When our actuator is fully out, its bronze nut has to hit something solid on the screw's tip. Measure from the shoulder where the thread ends. Beyond it is a stub, 11.9 mm in diameter and 6.4 mm long, with two flats 10.4 mm apart and an M6 thread in its end.

The nut's end face, a ring from 14 to 22.6 mm, must stop 0.1 mm past the shoulder. It hits with 3,000 N outward and drags with up to 7 N m; none of that twist may reach the M6 screw, which is of class 12.9 and tightened to 12 kN. Once the nut stands against the stop, a pull of up to 11,350 N on the resting rod lands there too. The rod's 23 mm bore slides around everything.

The part also carries a loose plastic ring, 16.2 mm in bore and 4.8 mm long, kept on by an 18 mm washer under the screw's head. Greased; 20,000 a year.

Twist goes into the flats and thrust into the M6 screw, whose 12 kN of preload keeps the collar seated even under the 11,350 N pull. A slot of 12 mm diameter and 10.5 mm across flats fits over the stub; 7 N m puts a mean pressure of about 100 MPa on its flats.

The slot is 6.3 mm deep and the stub 6.4 mm long. The collar's floor, 2.9 mm thick, is therefore clamped on the stub's end, and the stop face stands the required 0.1 mm off the shoulder.

That face is a flange 22 mm across and 4 mm thick, with 0.5 mm of air to the rod. A 16 mm sleeve behind it carries the plastic ring and leaves it 0.4 mm of end room under the washer. The 11,350 N pull shears the flange with about 56 MPa where it meets the sleeve, and the floor with about 125 MPa round the screw's 10 mm head; a sintered steel with a yield strength of at least 300 MPa, or about 170 MPa in shear, bears both.

Every shape lies along one axis, so the part is pressed with its flats and sintered, with no milling.

The model, in FreeCAD:

```python
"""Stop collar. The nut runs against it at full stroke. The stub's flats take the nut's drag, and the tip screw clamps its floor on the stub's end. z = 0 on the stop face, 0.1 mm past the shoulder; Z points to the screw's tip"""

import FreeCAD as App
import Part
from FreeCAD import Vector

DRIVE_FLATS = 10.5
STUB_D, STUB_L = 12, 6.4
STOP_D, STOP_T, STOP_SLEEVE, STOP_L, STOP_HOLE, STOP_PLAY = 22, 4, 16, 9.2, 6.6, 0.1


def two_flats(d, across, length):
    round_bar = Part.makeCylinder(d / 2, length)
    slab = Part.makeBox(across, 2 * d, length, Vector(-across / 2, -d, 0))
    return round_bar.common(slab)


flange = Part.makeCylinder(STOP_D / 2, STOP_T)
sleeve = Part.makeCylinder(STOP_SLEEVE / 2, STOP_L - STOP_T, Vector(0, 0, STOP_T))
sleeve = sleeve.makeChamfer(0.3, [e for e in sleeve.Edges if abs(e.CenterOfMass.z - STOP_L) < 1e-4])

collar = flange.fuse(sleeve).removeSplitter()
collar = collar.cut(Part.makeCylinder(STOP_HOLE / 2, STOP_L + 2, Vector(0, 0, -1)))
collar = collar.cut(two_flats(STUB_D, DRIVE_FLATS, STUB_L - STOP_PLAY))

result = collar
Part.show(result)
```
